- Carries the navigation and safety scanner of a pallet truck robot, and an obstacle camera below it.
- Datum: the front face of the chassis' front plate (forward positive), truck centre line, ground.
- Front plate: M6 threads 35 either side of centre, 229 high.
- Scanner: 0.8 kg, base 106 square with its underside 351 high and its centre 67 behind the datum. M5 threads on a 70 square.
- Camera: body 56 × 24, looking forward at 275 high. Its ears rest 6 ahead of the datum, screws 66 apart; the body reaches back past them.
- Antenna plug and lead come through from the front at 302.
- Room: the cover's inner face is 13 ahead up to 310; above, the lid's leans in, to 7 ahead at 351. The lid's opening, 420 high, leaves 6 either side of the scanner's window. Below 340, a motor and a computer leave 56 and 58 either side of centre.
- The scan must be levelled sideways at assembly and stay level while driving.
- 200 a year.

Stiffness matters more than strength, since a tilted scan misreads distance. I fold one strip of 6 mm S235, 100 wide, into an angle. The scanner's 8 N acts 70 mm behind the upright, and the static tilt is only a few hundredths of a degree. Half the thickness would tilt eight times as much. The part is laser cut, folded, tapped and zinc plated; the 2.5 core holes for M3 are too fine for the laser in 6 mm, and are drilled.

At 100 wide it stays clear of the motor and the computer. The upright stands against the front plate, so its outer face is 6 forward, exactly where the camera's ears belong. They screw into M3 threads in the upright itself, beside a 57 × 25 opening for the body.

A 44 × 24 slot above clears the antenna's plug and lead, and runs into the camera's opening.

The two M6 holes are upright slots with 4 mm of travel. Over their 70 spacing this would tilt the scan by up to about 3° either way. But the scanner's window passes the lid some 190 above these screws, with 6 of room to each side, so only about 1.8° can be used.

The model, in FreeCAD:

```python
"""Lidar bracket. Forward is -x, and the datum, the front plate's front face, lies at x = -248; y counts from the centre line, z from the ground."""

import math
import FreeCAD as App
import Part
from FreeCAD import Vector

PANEL_Z = 275
ANTENNA_Z = 302
CAMERA = (56, 24, 26)
CAMERA_HOLES = 66
LIDAR_X = -181
LIDAR_Z = 351
LIDAR_BASE = 106
LIDAR_HOLES = 70
PLATE_T = 6
BULK_FRONT = -242
FRONT_X = BULK_FRONT - PLATE_T
LIDAR_SCREWS = (35, 229)
SIDES = (-1, 1)
CLEAR = {3: 3.4, 4: 4.5, 5: 5.5, 6: 6.6, 8: 9, 10: 11}


def corners(w, h, centre=(0, 0)):
    return [(centre[0] + u * w / 2, centre[1] + v * h / 2) for u in SIDES for v in SIDES]


def mirrored(points):
    return [(side * u, v) for side in SIDES for u, v in points]


def folded(x0, x1, z0, z1, t, radius, y):
    """The section of bent sheet, with its outer corner at x0, z1 and its inner bend of the given radius."""
    cx, cz = x0 + t + radius, z1 - t - radius
    outer, k = radius + t, math.sqrt(0.5)

    def line(a, b):
        return Part.LineSegment(Vector(a[0], y, a[1]), Vector(b[0], y, b[1])).toShape()

    def bend(r):
        return Part.Arc(Vector(cx, y, cz + r), Vector(cx - r * k, y, cz + r * k), Vector(cx - r, y, cz)).toShape()

    return Part.Face(Part.Wire([
        line((x1, z1), (cx, z1)),
        bend(outer),
        line((x0, cz), (x0, z0)),
        line((x0, z0), (x0 + t, z0)),
        line((x0 + t, z0), (x0 + t, cz)),
        bend(radius),
        line((cx, z1 - t), (x1, z1 - t)),
        line((x1, z1 - t), (x1, z1)),
    ]))


def slot(length, width, x, y, z, depth):
    """An upright slot, cut along x."""
    r = width / 2
    h = length / 2 - r
    a, b = Vector(x, y + r, z - h), Vector(x, y + r, z + h)
    c, d = Vector(x, y - r, z + h), Vector(x, y - r, z - h)
    wire = Part.Wire([
        Part.LineSegment(a, b).toShape(),
        Part.Arc(b, Vector(x, y, z + h + r), c).toShape(),
        Part.LineSegment(c, d).toShape(),
        Part.Arc(d, Vector(x, y, z - h - r), a).toShape(),
    ])
    return Part.Face(wire).extrude(Vector(depth, 0, 0))


LIDAR_BRACKET_T, CAMERA_SCREWS = 6, [(u * CAMERA_HOLES / 2, 0) for u in SIDES]

web = FRONT_X - LIDAR_BRACKET_T
section = folded(web, LIDAR_X + LIDAR_BASE / 2, LIDAR_SCREWS[1] - 14, LIDAR_Z, LIDAR_BRACKET_T, 6, -50)
bracket = section.extrude(Vector(0, 100, 0))

for x, y in corners(LIDAR_HOLES, LIDAR_HOLES, (LIDAR_X, 0)):
    bracket = bracket.cut(Part.makeCylinder(CLEAR[5] / 2, 1000, Vector(x, y, -500)))

for y, z in mirrored([LIDAR_SCREWS]):
    bracket = bracket.cut(slot(CLEAR[6] + 4, CLEAR[6], web, y, z, LIDAR_BRACKET_T))  # to level the scan

bracket = bracket.cut(slot(44, 24, web, 0, ANTENNA_Z, LIDAR_BRACKET_T))  # for the antenna's plug

w, h = CAMERA[0] + 1, CAMERA[1] + 1
window = Part.makeBox(LIDAR_BRACKET_T, w, h, Vector(web, -w / 2, PANEL_Z - h / 2))
window = window.makeFillet(2, [e for e in window.Edges if abs(e.CenterOfMass.x - web - LIDAR_BRACKET_T / 2) < 0.001])
bracket = bracket.cut(window)

for y, z in CAMERA_SCREWS:
    bracket = bracket.cut(Part.makeCylinder(3 / 2, LIDAR_BRACKET_T, Vector(web, y, PANEL_Z + z), Vector(1, 0, 0)))

result = bracket
Part.show(result)
```
